Bearing for a rocking pivot on an AGV drive unit. The datum is the outer face of the eye that holds it.
- Pin: 79.8, fixed in a frame wall. It ends flush with the eye's inner face, and its last 4 mm taper. A 6 mm hole in its side brings grease, 21.5 inside the datum and 90° away from the load.
- Eye: 95 bore, split. Its upper half, which bears the load, is 43 long; its cap is 40 long and stops 3 inside the datum. The cap is screwed shut on the bush, which closes the bush's bore by 0.04.
- The frame wall's face is 8.25 outside the datum. The bush also takes the thrust against it, with 0.25 of play.
- Load: 98 kN across the pin at rest, 138 at peak pull; 29 kN along it.
- It rocks up to 3.1° each way, slowly and often, in metal dust.
- Two a unit, 240 a year.

Slow rocking through a few degrees under high load suits greased phosphor bronze. It is turned from tube, with bore, groove and seat in one set-up so that they run true.

The body is 43 long and 95.05 outside, so the split eye grips it by 0.05. The bore is made 80.04 and closes to 80, which leaves 0.2 on the pin.

Grease arrives at the side, where it would not reach the loaded crown by itself. A ring groove, 4 wide and 1.5 deep, meets the pin's hole and leads it round. Less the groove and the pin's tapered end, 35 mm of the body are under load: 138,000 / (80 × 35) = 49 MPa at peak pull.

The flange is 8 thick, which gives the 0.25 of play, and 120 across. Between it and the chamfered bore lie about 6,000 mm², but only the upper half has the eye behind it. Counted alone, that half takes 29,000 / 3,000 = 10 MPa of thrust.

The model, in build123d:

```python
"""Pivot bush."""

from build123d import *

LEAD_IN = 1
SEAT_DEPTH = 2
PIN_D = 80
LUG_T = 45
BUSH_D = 95
BUSH_FLANGE_D = 120
BUSH_FLANGE_T = 8
BUSH_CRUSH, BUSH_CLOSES = 0.05, 0.04  # the cap's grip on the bronze, and what its bore loses by it
BUSH_GROOVE_W, BUSH_GROOVE_DEPTH = 4, 1.5  # leads the grease round the pin to the loaded crown
BUSH_L = LUG_T - SEAT_DEPTH


def half_section(points):
    """The sketch of a turned piece from its (radius, height) corners."""
    with BuildSketch(Plane.XZ) as sketch:
        with BuildLine():
            Polyline(*points, close=True)
        make_face()
    return sketch.sketch


def groove(d_from, d_to, middle, width):
    """Turns a ring groove."""
    revolve(half_section([(d_from / 2, middle - width / 2), (d_to / 2, middle - width / 2), (d_to / 2, middle + width / 2), (d_from / 2, middle + width / 2)]), Axis.Z, mode=Mode.SUBTRACT)


def pressed_end(d, z):
    """Corners of a shaft's lower end with its lead-in."""
    return [(d / 2 - LEAD_IN / 2, z), (d / 2, z + 1.5 * LEAD_IN)]


BUSH_BORE = PIN_D + BUSH_CLOSES
BUSH_OUTSIDE = [*pressed_end(BUSH_D + BUSH_CRUSH, -BUSH_L), ((BUSH_D + BUSH_CRUSH) / 2, 0), (BUSH_FLANGE_D / 2, 0), (BUSH_FLANGE_D / 2, BUSH_FLANGE_T)]
BUSH_INSIDE = [(BUSH_BORE / 2 + LEAD_IN, BUSH_FLANGE_T), (BUSH_BORE / 2, BUSH_FLANGE_T - LEAD_IN), (BUSH_BORE / 2, -BUSH_L)]
BUSH_GROOVE = (PIN_D + 2 * BUSH_GROOVE_DEPTH, -BUSH_L / 2, BUSH_GROOVE_W)

with BuildPart() as part:
    revolve(half_section(BUSH_OUTSIDE + BUSH_INSIDE), Axis.Z)
    groove(PIN_D, *BUSH_GROOVE)

result = part.part
```
